The front arm of a palletizing robot runs from the elbow unit to the wrist. Measure from the elbow axis: x forward, y left, z up, mm.

- Elbow unit: flat face at x 290, ten M12 threads at y 0, ±34, ±68, z 4 and 182, tightened to 40 kN; Ø10 dowels at y ±76, z 93; cable opening 124 wide, z 32 to 154.
- Wrist axis at x 1,400, z 0. The wrist's cheeks stand at y ±115. Taper bearings 40 × 68 × 19 at y ±83 to ±102, seals 50 × 68 × 8 outside them.
- Nine cables and hoses run inside and leave between the wrist bearings; they need a clamp halfway that a fitter can reach.
- A rod passes at y 137 and beyond.
- Load: 270 kg at the wrist, at 2 g. Every kilogram here loads the shoulder drives.
- Volume 400 a year.

Weight far from the shoulder costs torque, so the arm is aluminium A356; iron with the same walls would weigh 2.6 times as much. A sand casting round a core gives a closed box with the lines inside.

The walls are 11 mm. At x 590 the load gives 5.3 kN × 0.81 m = 4.3 kN m, about 19 MPa, which is modest for the alloy. The box tapers toward the wrist as the moment falls, then widens to two ears with faces at y ±112, open between them for the lines.

A bare M12 head at 40 kN would press on the aluminium with 360 MPa. Strips are therefore milled across the back of the 24 mm flange as flat seats for hardened Ø24 washers, which bring it down to 130 MPa. A pad underneath has an opening for the clamp and its cover. That pad and a rest for shipping are cored from inside to keep the metal even.

The model, in CadQuery:

```python
"""Upper arm."""

import math
import cadquery as cq


def polar(length, angle, about=(0, 0)):
    return about[0] + length * math.cos(math.radians(angle)), about[1] + length * math.sin(math.radians(angle))


def grid(a, b, about=(0, 0)):
    return [(about[0] + i * a / 2, about[1] + k * b / 2) for i, k in ((1, 1), (-1, 1), (-1, -1), (1, -1))]


def oblong(a, b, r, about=(0, 0)):
    return [(*corner, r) for corner in grid(a, b, about)]


UPPER_ARM = 1400
DRAFT = 1.2
LEAD_IN = 0.8
PIVOT_BEARING = (40, 68, 19, 14.5)  # ISO 355, 32008: bore, outside, width, width of the outer ring
INTERFERENCE = 0.03  # of an outer ring in its seat, N7
PIVOT_SEAT = PIVOT_BEARING[1] - INTERFERENCE
BEARING_DEPTH = 29  # of a bearing's seat from its ear's outer face
ARM_JOINT = 290
JOINT_FLANGE = (94, -12, 199)  # half width, underside, top
ARM_FLANGE = 24
WASHER_SEAT = (2, 1.5)  # depth and corner of the strips that are milled across the flange's back
WASHER_SEAT_EDGES = (18.5, 167.5)
ARM_JOINT_SCREWS = [(y, z) for z in (4, 182) for y in (-68, -34, 0, 34, 68)]
ARM_DOWELS = [(-76, 93), (76, 93)]
UPPER_ROWS = [(300, 88, 20, 166), (440, 85, 20, 166), (590, 82, 20, 151), (1120, 68, -37, 94), (1330, 107, -59, 70), (1400, 107, -62, 62)]
UPPER_WALL = 11
UPPER_PLUGS = [(x, side * y, z) for x, y, z in ((570, 52, 151), (1070, 44, 98)) for side in (1, -1)]
UPPER_COVER = (160, 100)
UPPER_COVER_AT = (865, -26)
UPPER_COVER_SCREWS = grid(140, 80)
COVER_PAD_WALL = 18
SHIPPING_REST = (1200, 1310, -70, 70)  # from, to, underside, half width
WRIST_EARS = 112
WRIST = (UPPER_ARM, 0)


def across(axis, level):
    """A workplane square to the axis."""
    plane, origin = {"X": ("YZ", (level, 0, 0)), "Y": ("XZ", (0, level, 0)), "Z": ("XY", (0, 0, level))}[axis]
    return cq.Workplane(plane, origin=origin)


def outline(plane, corners, inset=0):
    """A wire round corners (u, v, radius), drawn in by inset."""
    pairs = lambda row: zip(row, [*row[1:], row[0]])
    if sum(a[0] * b[1] - a[1] * b[0] for a, b in pairs(corners)) < -1e-6:
        corners = corners[::-1]
    normals = [math.degrees(math.atan2(b[1] - a[1], b[0] - a[0])) - 90 for a, b in pairs(corners)]
    arcs = []
    for k, (u, v, r) in enumerate(corners):
        start, turn = normals[k - 1], (normals[k] - normals[k - 1]) % 360
        if turn >= 180:
            turn, r = turn - 360, -r
        centre = polar(-(r or inset) / math.cos(math.radians(turn / 2)), start + turn / 2, (u, v))
        arcs.append([polar(r - inset if r else 0, start + part * turn, centre) for part in (0, 0.5, 1)])
    path = plane.moveTo(*arcs[0][0])
    for arc, after in pairs(arcs):
        if arc[0] != arc[2]:
            path = path.threePointArc(arc[1], arc[2])
        path = path.lineTo(*after[0])
    return path.wire().val()


def lofted(axis, wires, edge=0):
    """A body through wires, from low to high; edge rounds the rims of its two ends, or of each as a pair."""
    body = cq.Workplane(obj=cq.Solid.makeLoft(wires, True).clean())
    for end, r in zip("<>", edge if isinstance(edge, tuple) else (edge, edge)):
        if r:
            body = body.faces(end + axis).edges().fillet(r)
    return body


def slab(axis, corners, start, end, edge=0, parting=None):
    """An outline from start to end along the axis; with a parting, its walls are drafted away from that level."""
    slope = 0 if parting is None else math.tan(math.radians(DRAFT))
    widest = start if parting is None else min(max(parting, start), end)
    return lofted(axis, [outline(across(axis, level), corners, abs(level - widest) * slope) for level in sorted({start, widest, end})], edge)


def limb(rows, r):
    """A cast beam along x through rows (level, half width, low, high); its two broad faces fall away from the parting at y = 0."""
    wires = []
    for level, half, low, high in rows:
        a = half * math.tan(math.radians(DRAFT))
        corners = [(-half, low + a, r), (0, low, 0), (half, low + a, r), (half, high - a, r), (0, high, 0), (-half, high - a, r)]
        wires.append(outline(across("X", level), corners))
    return lofted("X", wires)


def span(u0, u1, v0, v1, r=0):
    return [(u0, v0, r), (u1, v0, r), (u1, v1, r), (u0, v1, r)]


def turned(plane, spots, profile):
    """Tools with a profile (radius, depth), set at spots on a workplane and pointing along its normal."""
    tool = cq.Workplane("XZ").polyline(profile).close().revolve().val()
    return plane.pushPoints(spots).eachpoint(lambda place: tool.moved(place), True)


def upper_arm_casting():
    w, (x, z), (start, end, under, rest) = UPPER_WALL, UPPER_COVER_AT, SHIPPING_REST
    slope = math.tan(math.radians(DRAFT))
    wrist = [across("Y", y).moveTo(*WRIST).circle(66 - abs(y) * slope).val() for y in (-WRIST_EARS, 0, WRIST_EARS)]
    cavity = [
        (ARM_JOINT, 62, 32, 154), (320, 62, 32, 154),
        *[(at, half - w, low + w, high - w) for at, half, low, high in UPPER_ROWS[1:4]],
        (1290, 84, -43, 63), (1340, 84, -46, 56), (1362, 46, -46, 53),
    ]
    return (
        limb(UPPER_ROWS, 18)
        .union(slab("X", span(-JOINT_FLANGE[0], *JOINT_FLANGE, 12), ARM_JOINT, ARM_JOINT + ARM_FLANGE + WASHER_SEAT[0]))
        .union(lofted("Y", wrist, edge=4))
        .union(slab("Z", oblong(UPPER_COVER[0] + 6, UPPER_COVER[1] + 6, 13, (x, 0)), z, z + 34))
        .union(slab("Y", [(700, 16, 0), (780, z + 2, 40), (1040, z + 2, 0), (1040, 16, 0)], -55, 55, parting=0))  # ramps to the cover's pad
        .union(slab("Z", oblong(44, 70, 10, (410, 0)), 10, 26, edge=(4, 0)))
        .union(slab("Y", span(start, end, under, -35, 8), -rest, rest, edge=4, parting=0))
        .cut(limb(cavity, 10))
        .cut(slab("Z", span(1345, 1520, -52, 52, 40), -80, 80))
        .cut(slab("Z", oblong(110, 72, 10, (x, 0)), z - 5, z + 50))
        .cut(slab("Y", [(670, 42, 6), (770, z + COVER_PAD_WALL, 40), (990, z + COVER_PAD_WALL, 6), (990, 42, 6)], -44, 44, edge=5))
        .cut(slab("Y", span(start + w, end - w, under + w + 1, -20, 6), w + 1 - rest, rest - w - 1, edge=5))
    )


arm = upper_arm_casting()

seat = ARM_JOINT + ARM_FLANGE
for edge, outward in zip(WASHER_SEAT_EDGES, (-40, 40)):
    arm = arm.cut(slab("Y", span(seat, seat + 10, *sorted((edge, edge + outward)), WASHER_SEAT[1]), -100, 100))

# bearing seats in the wrist's ears, each with a lead-in and a relief behind the ring
r = PIVOT_SEAT / 2
bearing_seat = turned(
    across("Y", WRIST_EARS),
    [WRIST],
    [(0, 0), (r + LEAD_IN, 0), (r, LEAD_IN), (r, BEARING_DEPTH), (30, BEARING_DEPTH), (30, BEARING_DEPTH + 4), (0, BEARING_DEPTH + 4)],
)
arm = arm.cut(bearing_seat).cut(bearing_seat.mirror("XZ"))

# M12 clearance holes and reamed dowel holes in the joint's flange
arm = arm.cut(across("X", ARM_JOINT).pushPoints(ARM_JOINT_SCREWS).circle(13.5 / 2).extrude(ARM_FLANGE))
arm = arm.cut(turned(across("X", ARM_JOINT), ARM_DOWELS, [(0, 0), (5.01, 0), (5.01, 13), (4.9, 13), (0, 13 + 0.3 * 9.8)]))

# M6 tapped holes for the cover, and through the top wall for the plugs
cover_face = cq.Workplane("XY", origin=(UPPER_COVER_AT[0], 0, UPPER_COVER_AT[1]))
arm = arm.cut(turned(cover_face, UPPER_COVER_SCREWS, [(0, 0), (3, 0), (3, 11), (2.5, 11), (2.5, 14), (0, 14 + 0.3 * 5)]))
arm = arm.cut(turned(cq.Workplane("XY"), UPPER_PLUGS, [(0, -16), (3, -16), (3, 4), (0, 4)]))

result = arm
```
